In our radiation detector a 0.4 kg crystal with light sensors lies in a foam-lined well, 61 mm square, with walls 1.5 mm thick. Three circuit boards sit just above it, one of which makes 400 V. We need a lid for the well that holds the crystal down and keeps the boards' electrical noise off its sensors.

From the well's centre: four threaded M3 inserts, level with the well's rim, at (±35, ±25) mm. The boards' screws go through your piece into these, with aluminium spacers 5.5 mm across on top. The crystal's lead comes up at (0, 18) mm, through a rubber bush for an 8 mm hole in 1 mm sheet.

The foam stands 2 mm proud of the rim before the lid goes on. Another tube's leads climb past at 36 mm from the centre in y; in x the case's mouth, through which your piece goes in, is open to 42.9 mm. Allow 3 g. 200 a year.

To screen the sensors the lid has to be metal, and to hold the crystal it only has to be flat. I cut it by laser from 1 mm 5052 sheet, the thickness that the bush fits. Aluminium is light and lets gamma rays through with little loss. The lid screens only if it is tied to the boards' ground. It stays bare, so that the aluminium spacers touch metal, and the lowest board needs a bare ground pad on its underside where at least one of them bears.

It measures 78 x 65 mm. In y that covers the well and its walls, 64 mm over all, and stays 3 mm clear of the passing leads. In x it reaches past the inserts, with 2.4 mm of metal outside each hole.

The four holes are 3.2 mm, so the boards' own screws clamp the lid and it needs no fastening of its own. Pulled down to the rim, it squeezes the foam by 2 mm. At 3 g the crystal pushes with 12 N, or 3 N a screw.

The 8 mm hole for the bush is at (0, 18) mm. The corners are rounded to 4 mm and the edges tumbled, so that nothing sharp lies near the leads.

The model, in OpenSCAD:

```openscad
// Shield plate.

$fn = 96;

CLEAR_M3 = 3.2;
BUSH_D = 8;
FOAM = 61;
STACK_BOARD = [78, 62];
STACK_SCREWS = [70, 50];
SHIELD_T = 1;

eps = 0.01;

function corners(x, y) = [[x, y], [-x, y], [-x, -y], [x, -y]];

STACK_HOLES = corners(STACK_SCREWS[0] / 2, STACK_SCREWS[1] / 2);
CRYSTAL_WIRE = [0, 18];

module rounded(width, length, radius) {
    offset(r = radius)
        square([width - 2 * radius, length - 2 * radius], center = true);
}

module drill(places, d, depth) {
    for (p = places)
        translate([p[0], p[1], -eps])
            cylinder(d = d, h = depth + 2 * eps);
}

difference() {
    linear_extrude(SHIELD_T)
        rounded(STACK_BOARD[0], FOAM + 4, 4);
    drill(STACK_HOLES, CLEAR_M3, SHIELD_T);
    drill([CRYSTAL_WIRE], BUSH_D, SHIELD_T);
}
```
